A slip clutch protects the gearhead of a robot's swinging track arm and must let go at 10 N m. A steel plate, 32 mm across, is squeezed between two linings by an adjustable spring, set to about 1860 N; design the lining, of which 1200 are needed a year. One lining lies on the floor of a 33.25 mm bore, round a 14 mm shaft. The other lies on the plate's far side, round a boss 16 mm across and 0.6 high, under a pressure ring of 31.5 mm that must never touch the boss. The clutch runs dry in a sealed hub, slips seldom, and must slip at a steady torque.

Both faces of the plate rub, so each lining carries 5 N m. I make one flat ring that fits either side: 16.4 mm inside, which clears the boss by 0.2 all round, and 31.5 outside, as wide as the pressure ring.

Its effective radius is 12.4 mm. The friction needed is 10 / (2 × 1860 × 0.0124) = 0.22, which phenolic laminate gives on dry steel. The spring can be set to make up for scatter. The pressure is 1860 N over 568 mm², or 3.3 MPa, which is mild for laminate.

The ring is 0.8 mm thick. Over the 0.6 mm boss that leaves 0.2 mm for wear before the pressure ring touches steel. Laser cutting from sheet gives this thickness without machining. The ring has no key or holes, since friction alone holds it on both sides.

The part in CadQuery (millimetres):

```python
"""Friction ring."""

import cadquery as cq

LINING_T = 0.8

result = cq.Workplane("XY").circle(31.5 / 2).circle(16.4 / 2).extrude(LINING_T)
```
